Two forward-looking cameras sit behind the nose of a drone. Each needs a bezel that closes the hole round its lens and carries a protective glass, 8 mm across and 0.6 mm thick. Datum is the floor of the round seat in the nose, with z forward. The seat is 12.2 mm across at its floor and widens slightly forward; a 9.4 mm hole goes on behind it. The nose's opening starts to flare at z = 2, and the skin there slopes, from about z = 5.6 on the inner side to 2 on the outer. The lens barrel is 6.5 mm across and ends at z = −1. It may sit a little off centre, and the bezel must neither touch it nor cut into a wide view. No stray light from the side. The bezel goes in from the front and is never removed. Dust and sun, no load. 6,000 a year.

Black polycarbonate, moulded, because the ring is small, has to be opaque and needs a clean step for the glass. It is 12 mm across, so it drops into the 12.2 mm seat with room for adhesive, and 2.6 mm high. Most of its front edge lies behind the sloping skin; on the outer side it stands about 0.6 mm proud.

The bore at the back is 7 mm, wider than the 6.5 mm barrel, so a lens that sits slightly off centre still looks through freely. The glass lies on a ledge at 0.9 mm in an 8.1 mm recess. Above the recess the wall opens from 8.1 to 10 mm. Seen from the middle of the lens's front, the bezel itself leaves 54° clear to each side: 5 mm out at 3.6 mm ahead. All steps open forward or back, so a plain two-plate mould makes it, with the gate on the hidden back.

The model, in OpenSCAD:

```openscad
// Lens bezel.

$fn = 96;

EYE_D = 12;
HEIGHT = 2.6;
EDGE_R = 0.3;

// points of a quarter circle, from +x round to +y
function quarter_arc(centre, r, steps = 16) =
    [for (i = [0:steps]) centre + r * [cos(90 * i / steps), sin(90 * i / steps)]];

// The face to revolve about z, from (radius, z) points
module half_section() {
    polygon(concat(
        [[3.5, 0], [EYE_D / 2, 0]],
        quarter_arc([EYE_D / 2 - EDGE_R, HEIGHT - EDGE_R], EDGE_R),
        [[5, HEIGHT], [4.05, 1.7], [4.05, 0.9], [3.5, 0.9]]  // the bore is wider than the lens barrel behind it
    ));
}

module bezel() {
    rotate_extrude()
        half_section();
}

bezel();
```
